Front housing part of a window current transformer. It guides the 1.2 kV conductor, shields the coil and carries a clamp screw. Datum: base z = 0, centre x = 0, coil mid-plane y = 0, front negative.
- Window axis z = 31.5; bars 30 x 10, 25 x 12, 20 x 20, both ways; cable 25.
- Coil: bore 38.2, outside 55.6, y ±14.8; foam to y = -16.
- Rear housing part: welds on at y = 8.5 and, against the screws' pull, to the window tube's rear end at y = 15.9; floor at y = 16; its sleeve clears the window outline by 1.35 over y = 4 to 16.
- Terminal noses: x = ±23.3, 7.2 wide, z = 55.7 to 75.5; the terminals' tops reach z = 78.3 within y = ±12.5.
- Thread-forming screw 4 x 34 at y = -21.5, 450 N; head sinks to z = 62.9, 7 mm tip cap rises to 53.2.
- Rail hooks: x = ±19.1, 11.8 wide, z = 2.9 to 4, tips at y = -15.5.
- -5 to 50 °C; 100,000 a year; no machining.

The conductor must stay insulated from the coil along its whole length, so the window is a 1.2 mm tube in one piece with the front wall. It is moulded in flame-retardant polycarbonate. The tool opens along the window, so the tube has 0.6° of draft: a 30 mm bar has 0.3 mm of play at the rear end and 1.0 at the front.

Four ribs on the tube, 37.2 across, centre the 38.2 coil and keep the rear part's sleeve free. The outer walls are about 1.5 mm.

The screw stands in a cored boss on two gussets. Pins form its 3.4 mm pilot, 0.85 of the thread, with 8.7 mm of full engagement. A counterbore stops the head at z = 62.9, and a 1 mm recess below takes the raised cap.

Slots 1.4 high over ledges about 1.4 mm thick take the rail hooks. A rebate along the seam, 0.75 wide and 1 deep, locates the rear part for welding.

The model, in FreeCAD:

```python
"""Deep shell. The front shell; its tube runs through the whole coil and keeps the busbar off it."""

import FreeCAD as App
import Part
from FreeCAD import Vector
from math import atan2, degrees, radians, tan

DRAFT, PLAY = 0.6, 0.1
FRONT, UP = Vector(0, -1, 0), Vector(0, 0, 1)
WIDTH, TOP, FACE, WALL, SEAM = 60, 78.4, 16.5, 1.5, 8.5
CORNER_R, EDGE_R, THIN_WALL = 1.5, 0.8, 1.1
REBATE_T = 0.75
REBATE_H = 1
TUBE_T = 1.2
ARCH_W, ARCH_TOP, ARCH_BEVEL_Z, ARCH_RIM_Y, BED_Y, BED_DEPTH = 31, 80.9, 76.9, 13.8, 13, 0.4
GROOVE_X, GROOVE_W, GROOVE_Y, GROOVE_Z, SEAL_D, SEAL_Z = 16.6, 3.4, 15, 73.6, 1.6, 75.2
AXIS_Z, DISC_D, DISC_H = 31.5, 57, 1
BARS, CABLE_D, MOUTH, STEP_R = [(30.3, 10.3), (25.3, 12.3), (20.3, 20.3)], 25.7, 0.6, 0.3  # CT window for bar 30x10
RIB_PITCH, RIB_W, RIB_DEPTH, RIB_FIELDS = 1.25, 0.8, 0.3, [(6.3, 14), (39.2, 13)]
PANEL_Z, PANEL_W, PANEL_TOP_W, PANEL_DEPTH = 64.6, 24.4, 30.6, 0.4
MARK_X, MARK_Z, MARK_H, MARK_RIM, FIELD_DEPTH = 12, 60.4, 6.7, 0.6, 0.2
DISC_FIELDS = [(-14.3, 15.3, 8.2, 5.2), (15, 15.3, 11.2, 5.2), (0, 9.2, 18.6, 6)]  # x, z, width, height
SLOT_X, SLOT_W, SLOT_H, SLOT_DEPTH, LEDGE_Z, LEDGE_TOP, LEDGE_R = 20.3, 15.4, 1.4, 5.5, 1.2, 2.8, 0.15
PARTITION_Z, BAY_W, ROOT_R, LEDGE_RAMP, LEDGE_RISE, COIL_SEAT_D = 58, 7.8, 0.4, 0.6, 1.3, 37.2
INNER = FACE - WALL
FLOOR = INNER + DISC_H
SCREW_Y, BOSS_W, BOSS_R, BOSS_Y, BOSS_Z, BOSS_TOP = 21.5, 11, 5, 26, 52.2, 75.3
NECK_Z, NECK_H, NECK_DEPTH, BOSS_EDGE, WELL_D, GUSSET_H = 53.9, 1.3, 0.8, 0.5, 6.6, 1.3
SEAT_Z, PILOT_D, LEAD_IN, RECESS_D, CAP_RECESS = 62.9, 3.4, 1, 7.4, 1
SCREW_D = 4
TERM_X = 23.3
TERM_Z = 61.1
TERM_W = 7.2
TERM_TOP_Y = 12.5
NOSE_LOW = -5.4
NOSE_HIGH = 14.4
LABEL_R = 1
ARCH_R = ((ARCH_W / 2) ** 2 + (ARCH_TOP - TOP) ** 2) / (2 * (ARCH_TOP - TOP))
BED_R = ARCH_R - BED_DEPTH
# The arch inside the housing
CROWN_X, CROWN_TOP = GROOVE_X - GROOVE_W / 2 - WALL, ARCH_TOP - BED_DEPTH - WALL
CROWN_RISE = CROWN_TOP - TOP + WALL
CROWN_R = (CROWN_X ** 2 + CROWN_RISE ** 2) / (2 * CROWN_RISE)


def at(y):
    """A plane across the window's axis that faces the front."""
    return App.Placement(Vector(0, y, 0), App.Rotation(Vector(1, 0, 0), 90))


def rectangle(width, height, x=0, foot=0, radius=0):
    """The corners of a rectangle that stands on its foot, centred on x."""
    left, right, top = x - width / 2, x + width / 2, foot + height
    return [(left, foot, radius), (right, foot, radius), (right, top, radius), (left, top, radius)]


def outline(corners, z=0, inset=0):
    """The wire round the corners (x, y, radius), anticlockwise, moved in by the inset. Only square corners are rounded."""
    points = [Vector(x, y, z) for x, y, _ in corners]
    turns = []
    for i, point in enumerate(points):
        before = (point - points[i - 1]).normalize()
        after = (points[(i + 1) % len(points)] - point).normalize()
        corner = point + UP.cross(before + after) * (inset / (1 + before.dot(after)))
        radius, arc = 0, []
        if corners[i][2]:
            radius = corners[i][2] - inset
            start = degrees(atan2(-after.y, -after.x))
            arc = [Part.makeCircle(radius, corner + (after - before) * radius, UP, start, start + 90)]
        turns.append((corner - before * radius, arc, corner + after * radius))
    edges = []
    for this, following in zip(turns, turns[1:] + turns[:1]):
        edges += this[1] + [Part.makeLine(this[2], following[0])]
    return Part.Wire(edges)


def drafted(corners, plane, amount, angle=DRAFT):
    """A prism on the plane, with walls that lean in by the angle."""
    inset = abs(amount) * tan(radians(angle))
    prism = Part.makeLoft([outline(corners), outline(corners, amount, inset)], True, True)
    prism.Placement = plane
    return prism


def drafted_pair(corners, plane, amount, angle=DRAFT):
    """A drafted prism on each side of the housing."""
    twin = [(-x, y, radius) for x, y, radius in reversed(corners)]
    return [drafted(side, plane, amount, angle) for side in (corners, twin)]


def drafted_disc(radius, centre, amount, angle=DRAFT, axis=FRONT):
    """A round prism, with a wall that leans in by the angle."""
    return Part.makeCone(radius, radius - amount * tan(radians(angle)), amount, centre, axis)


def across(points, x, width):
    """A prism along X from x, on a polygon of (y, z) points."""
    corners = [Vector(x, y, z) for y, z in points]
    return Part.Face(Part.makePolygon(corners + corners[:1])).extrude(Vector(width, 0, 0))


def pair(shape):
    """The shape and its twin on the other side."""
    return [shape, shape.mirror(Vector(0, 0, 0), Vector(1, 0, 0))]


def window_prism(y, length, grow=0, flare=DRAFT):
    """The stepped window, larger by grow all round, widening from y toward the front."""
    prisms = []
    for w, h in sorted({*BARS, *[bar[::-1] for bar in BARS]}):
        corners = rectangle(w + 2 * grow, h + 2 * grow, 0, AXIS_Z - h / 2 - grow, grow + STEP_R)
        prisms.append(drafted(corners, at(y), length, -flare))
    cable = drafted_disc(CABLE_D / 2 + grow, Vector(0, y, AXIS_Z), length, -flare)
    return cable.multiFuse(prisms).removeSplitter()


def window_mouth(length, grow=0):
    """The chamfer at the face of a window that has widened over this length."""
    return window_prism(MOUTH + PLAY - FACE - DISC_H, MOUTH + PLAY, grow + length * tan(radians(DRAFT)) - PLAY, 45)


def room_outline():
    """The inside of the housing at the seam, without its arch."""
    side, step = WIDTH / 2 - WALL, SLOT_X - SLOT_W / 2 - WALL
    outer, low = TERM_X - BAY_W / 2, GROOVE_Z - WALL
    half = [(step, WALL), (step, LEDGE_TOP), (side, LEDGE_TOP), (side, TOP - WALL), (outer, TOP - WALL), (outer, low)]
    return [(x, z, 0) for x, z in half] + [(-x, z, 0) for x, z in reversed(half)]


def arch_bevel():
    """The wedge that slopes the arch's end back from the face."""
    points = [(-FACE, ARCH_BEVEL_Z), (-ARCH_RIM_Y, ARCH_TOP + PLAY), (-FACE, ARCH_TOP + PLAY)]
    return across(points, -ARCH_W / 2, ARCH_W)


def tongue(seam, height, thickness):
    """The step that sets the shells to each other, along the base, the sides and the arch."""
    outer, inner = [Part.Face(outline(room_outline(), 0, inset)).extrude(Vector(0, 0, height))
                    for inset in (-thickness, 0)]
    band = outer.cut(inner)
    band.Placement = at(seam)
    low, reach = TOP - BAY_W, TERM_X - 1.5 * BAY_W
    band = band.common(Part.makeBox(WIDTH, height, low, Vector(-WIDTH / 2, seam - height, 0)))
    centre = Vector(0, seam, CROWN_TOP - CROWN_R)
    arch = Part.makeCylinder(CROWN_R + thickness, height, centre, FRONT)
    arch = arch.cut(Part.makeCylinder(CROWN_R, height, centre, FRONT))
    arch = arch.common(Part.makeBox(2 * reach, height, ARCH_TOP - low, Vector(-reach, seam - height, low)))
    return band.fuse(arch)


def shell_room(seam):
    """What is hollow in a shell, from the seam to the inside of its face."""
    depth = seam + INNER
    room = drafted(room_outline(), at(seam), depth)
    roots = [e for e in room.Edges if abs(e.CenterOfMass.y + INNER) < 0.01 and e.CenterOfMass.z < BOSS_Z]
    room = room.makeFillet(ROOT_R, roots)
    arch = drafted(rectangle(2 * CROWN_X, ARCH_TOP - PARTITION_Z, 0, PARTITION_Z), at(seam), depth)
    arch = arch.common(drafted_disc(CROWN_R, Vector(0, seam, CROWN_TOP - CROWN_R), depth))
    room = room.fuse(arch).removeSplitter()
    # Partitions shut the open sides of the terminals
    partition = rectangle(THIN_WALL, GROOVE_Z - PARTITION_Z, TERM_X - (BAY_W + THIN_WALL) / 2, PARTITION_Z)
    room = room.cut(drafted_pair(partition, at(seam), depth, -DRAFT))
    # Openings for the terminals' tops
    opening = rectangle(BAY_W, 4 * WALL, TERM_X, TOP - 2 * WALL)
    room = room.multiFuse(drafted_pair(opening, at(seam), seam + TERM_TOP_Y + PLAY)).removeSplitter()
    # Walls round the base slots and behind the arch's bevel
    walls = rectangle(SLOT_W + 2.5 * WALL, LEDGE_TOP + SLOT_H + THIN_WALL, SLOT_X + WALL / 2)
    room = room.cut(drafted_pair(walls, at(-INNER), -SLOT_DEPTH))
    room = room.cut(arch_bevel().translated(Vector(0, WALL, -WALL / 2)))
    # Hollows behind the disc and the boss
    hollows = [drafted_disc(DISC_D / 2 - EDGE_R, Vector(0, -INNER, AXIS_Z), DISC_H, 45)]
    for width, high, deep in ((BOSS_W - 2 * WALL, BOSS_TOP, WALL), (WELL_D, SEAT_Z, 2 * WALL)):
        corners = rectangle(width, high - WALL - NECK_Z - NECK_H, 0, NECK_Z + NECK_H)
        hollows.append(drafted(corners, at(-INNER), deep, 3))
    return room.multiFuse(hollows).removeSplitter()


def shell(seam):
    """What both shells share: walls, face, disc, terminal openings and screw boss."""
    corners = [(-WIDTH / 2, 0, 0), (WIDTH / 2, 0, 0), (WIDTH / 2, TOP, CORNER_R), (-WIDTH / 2, TOP, CORNER_R)]
    body = drafted(corners, at(seam), seam + FACE)
    rim = [e for e in body.Edges if abs(e.CenterOfMass.y + FACE) < 0.01 and e.CenterOfMass.z > WALL]
    body = body.makeFillet(EDGE_R, rim)
    length = seam + FACE - EDGE_R
    arch = drafted_disc(ARCH_R, Vector(0, seam, ARCH_TOP - ARCH_R), length)
    arch = arch.common(Part.makeBox(2 * GROOVE_X, length, ARCH_TOP - TOP + 2 * WALL,
                                    Vector(-GROOVE_X, seam - length, TOP - 2 * WALL)))
    body = body.fuse(arch).removeSplitter().cut(arch_bevel())
    # Base: a ledge and a slot on each side take the rail clip's hooks
    ledge = rectangle(SLOT_W - 4 * PLAY, 2 * LEDGE_Z, SLOT_X, -LEDGE_Z)
    body = body.cut(drafted_pair(ledge, at(seam), seam + FACE, -DRAFT))
    slot = rectangle(SLOT_W, SLOT_H, SLOT_X, LEDGE_TOP)
    body = body.cut(drafted_pair(slot, at(-FACE), -SLOT_DEPTH)).removeSplitter()
    noses = [e for e in body.Edges
             if abs(e.CenterOfMass.y + FACE) < 0.01 and abs(e.CenterOfMass.z - LEDGE_TOP) < PLAY]
    body = body.makeFillet(LEDGE_R, noses)
    # A ramp under each ledge spreads the clip's catches
    ramp = [(-FACE, LEDGE_Z), (LEDGE_RAMP - FACE, LEDGE_Z), (-FACE, LEDGE_Z + LEDGE_RISE)]
    body = body.cut(pair(across(ramp, SLOT_X - SLOT_W / 2 + 2 * PLAY, SLOT_W - 4 * PLAY)))
    # Ribs, the panel behind the boss, and the fields beside the terminals
    grooves = []
    for low, count in RIB_FIELDS:
        for z in [low + i * RIB_PITCH for i in range(count)]:
            points = [(-FACE, z - RIB_W / 2), (RIB_DEPTH - FACE, z), (-FACE, z + RIB_W / 2)]
            grooves.append(across(points, -WIDTH / 2, WIDTH))
    body = body.cut(grooves)
    panel = [(-PANEL_W / 2, PANEL_Z, 0), (PANEL_W / 2, PANEL_Z, 0), (PANEL_TOP_W / 2, TOP, 0), (-PANEL_TOP_W / 2, TOP, 0)]
    body = body.cut(drafted(panel, at(-FACE), -PANEL_DEPTH, 45))
    start, end = MARK_X + MARK_H / 2, TERM_X - TERM_W / 2 - MARK_RIM
    low, high = MARK_Z - MARK_H / 2, MARK_Z + MARK_H / 2
    sides = Part.makePolygon([Vector(start, -FACE, low), Vector(end, -FACE, low),
                              Vector(end, -FACE, high), Vector(start, -FACE, high)])
    arc = Part.Arc(Vector(start, -FACE, high), Vector(MARK_X, -FACE, MARK_Z), Vector(start, -FACE, low)).toShape()
    field = Part.Face(Part.Wire(sides.Edges + [arc])).extrude(Vector(0, FIELD_DEPTH, 0))
    outer = TERM_X + TERM_W / 2 + MARK_RIM
    edge_field = Part.makeBox(WIDTH / 2 - outer, FIELD_DEPTH, MARK_H, Vector(outer, -FACE, low))
    body = body.cut(pair(field) + pair(edge_field))
    # Disc with its three fields
    disc = drafted_disc(DISC_D / 2, Vector(0, RIB_DEPTH - FACE, AXIS_Z), RIB_DEPTH + DISC_H, 3)
    disc = disc.makeFillet(EDGE_R, [e for e in disc.Edges if abs(e.CenterOfMass.y + FACE + DISC_H) < 0.01])
    body = body.fuse(disc).removeSplitter()
    body = body.cut([drafted(rectangle(w, h, x, z - h / 2, LABEL_R), at(-FACE - DISC_H), -FIELD_DEPTH, 0)
                     for x, z, w, h in DISC_FIELDS])
    # Screw boss: collar, neck and barrel, on two gussets
    for low, high, inset in ((BOSS_Z, NECK_Z, 0), (NECK_Z, NECK_Z + NECK_H, NECK_DEPTH), (NECK_Z + NECK_H, BOSS_TOP, 0)):
        corners = rectangle(BOSS_W - 2 * inset, high - low + 2 * inset, 0, low - inset)
        tier = drafted(corners, at(PANEL_DEPTH - FACE), BOSS_Y - inset - FACE + PANEL_DEPTH)
        fronts = [e for e in tier.Edges
                  if abs(e.CenterOfMass.y + BOSS_Y - inset) < 0.01 and abs(e.CenterOfMass.x) > 1]
        tier = tier.makeFillet(BOSS_R - inset, fronts)
        if not inset:
            top = max(tier.Faces, key=lambda f: f.CenterOfMass.z)
            tier = tier.makeFillet(BOSS_EDGE, top.Edges)
        body = body.fuse(tier).removeSplitter()
    gusset = [(-SCREW_Y, BOSS_Z), (-FACE - DISC_H, BOSS_Z - GUSSET_H), (-FACE - DISC_H, BOSS_Z)]
    body = body.multiFuse(pair(across(gusset, BOSS_W / 2 - 2 * PLAY - THIN_WALL, THIN_WALL))).removeSplitter()
    body = body.cut(drafted_disc(WELL_D / 2, Vector(0, -SCREW_Y, SEAT_Z), BOSS_TOP - SEAT_Z, -DRAFT, UP))
    body = body.cut(Part.makeCylinder(PILOT_D / 2, SEAT_Z - BOSS_Z, Vector(0, -SCREW_Y, BOSS_Z)))
    body = body.cut(Part.makeCylinder(RECESS_D / 2, CAP_RECESS, Vector(0, -SCREW_Y, BOSS_Z)))
    body = body.cut(Part.makeCone(PILOT_D / 2, SCREW_D / 2 + PLAY, LEAD_IN, Vector(0, -SCREW_Y, SEAT_Z - LEAD_IN)))
    # Top: the label's bed, and grooves and wire holes for a sealing cover
    bed = Part.makeBox(2 * GROOVE_X, seam + BED_Y, ARCH_R + WALL, Vector(-GROOVE_X, -BED_Y, ARCH_TOP - ARCH_R))
    bed = bed.cut(Part.makeCylinder(BED_R, seam + BED_Y, Vector(0, seam, ARCH_TOP - ARCH_R), FRONT))
    body = body.cut(bed)
    groove = rectangle(GROOVE_W, 2 * GROOVE_Y, GROOVE_X, -GROOVE_Y)
    top_plane = App.Placement(Vector(0, 0, ARCH_TOP), App.Rotation())
    body = body.cut(drafted_pair(groove, top_plane, GROOVE_Z - ARCH_TOP, 1))
    body = body.cut(pair(Part.makeCylinder(SEAL_D / 2, 2 * WALL, Vector(GROOVE_X, -FACE, SEAL_Z), Vector(0, 1, 0))))
    body = body.cut(shell_room(seam))
    # Openings for the terminals' noses
    nose = rectangle(TERM_W + 2 * PLAY, NOSE_HIGH - NOSE_LOW + 2 * PLAY, TERM_X, TERM_Z + NOSE_LOW)
    body = body.cut(drafted_pair(nose, at(-INNER), WALL, -DRAFT))
    return body.removeSplitter()


length = FLOOR + FACE + DISC_H
deep = shell(SEAM)
deep = deep.fuse(window_prism(FLOOR - PLAY, 2 * FLOOR, TUBE_T)).removeSplitter()
# Four ribs on the tube centre the coil and keep it off the rear part's sleeve
seat = COIL_SEAT_D - 2 * FLOOR * tan(radians(DRAFT))
for w, h in ((seat, THIN_WALL), (THIN_WALL, seat)):
    ribs = drafted(rectangle(w, h, 0, AXIS_Z - h / 2), at(0), FLOOR, -DRAFT)
    ribs = ribs.makeChamfer(2 * WALL, [e for e in ribs.Edges if abs(e.Length - THIN_WALL) < 0.01])
    deep = deep.fuse(ribs).removeSplitter()
deep = deep.cut(window_prism(FLOOR, length))
deep = deep.cut(window_mouth(length - MOUTH))
deep = deep.cut(tongue(SEAM, REBATE_H, REBATE_T))

result = deep.removeSplitter()
Part.show(result)
```
